Two of these guide the moving plate of an air slide, so the order is 2,000 a year. Datum is the end that stands in the plate, in a 9.55 mm seat 2.2 mm deep. A No. 10-32 screw comes up through the plate and reaches 10.4 mm past the datum.

The shaft runs in two 3/8 in ball bushings. Retracted, their middles are at 25.7 and 61.9 mm, and the block's top is at 75.7 mm; all three move 25.4 mm up the shaft as the slide extends. A clamp collar, 9 mm long, must fit above the block even then, with 0.6 mm to spare. The shaft may be up to 140 mm long.

Extended, it sees 25 N sideways at the plate's far face, 58.5 mm from the nearer bushing's middle, plus a moment of 0.88 N m. Bending there should stay under 0.1 mm. The surroundings are dusty, and the bushings are oiled.

Balls roll on this shaft, so its surface must be hard and ground. Case-hardened 3/8 in shafting is bought that way; it only has to be cut, faced and tapped.

At full stroke the block's top is at 101.1 mm, and the collar above it ends at 110.7 mm. The shaft is 123.8 mm long.

The 9.525 mm diameter has I = 404 mm⁴. The side load bends it 0.033 mm and the moment 0.026 mm, together 0.06 mm. The stress at the bushing is (25 x 58.5 + 880) / 84.8 = 28 MPa.

One end is drilled 15 mm deep and tapped 12 mm for the plate's screw. The core is soft there, so an ordinary tap cuts it. Both ends have a 0.4 mm chamfer, which leads the shaft past the bushings' wipers and balls.

The part in CadQuery (millimetres):

```python
"""Guide shaft."""

import math
import cadquery as cq

INCH = 25.4
THREAD_D, THREAD_DRILL = 4.83, 4.05  # No. 10-32 UNF
TAP_MOUTH = 0.2  # countersink beyond a thread's major diameter
SHAFT_D, SHAFT_L, SHAFT_CHAMFER = INCH * 3 / 8, 123.8, 0.4
SHAFT_TAP, SHAFT_DRILL = 12, 15


def point_length(d, angle=118):
    """Length of a drill's point."""
    return d / 2 / math.tan(math.radians(angle / 2))


# Half section of the tapped hole: lead-in, thread, drill and drill's point
tapped_hole = (
    cq.Workplane("XZ")
    .polyline(
        [
            (0, 0),
            (THREAD_D / 2 + TAP_MOUTH, 0),
            (THREAD_D / 2, TAP_MOUTH),
            (THREAD_D / 2, SHAFT_TAP),
            (THREAD_DRILL / 2, SHAFT_TAP),
            (THREAD_DRILL / 2, SHAFT_DRILL),
            (0, SHAFT_DRILL + point_length(THREAD_DRILL)),
        ]
    )
    .close()
    .revolve(360, (0, 0, 0), (0, 1, 0))
)

shaft = (
    cq.Workplane("XY")
    .circle(SHAFT_D / 2)
    .extrude(SHAFT_L)
    .edges("%CIRCLE")
    .chamfer(SHAFT_CHAMFER)
    .cut(tapped_hole)
)

result = shaft
```
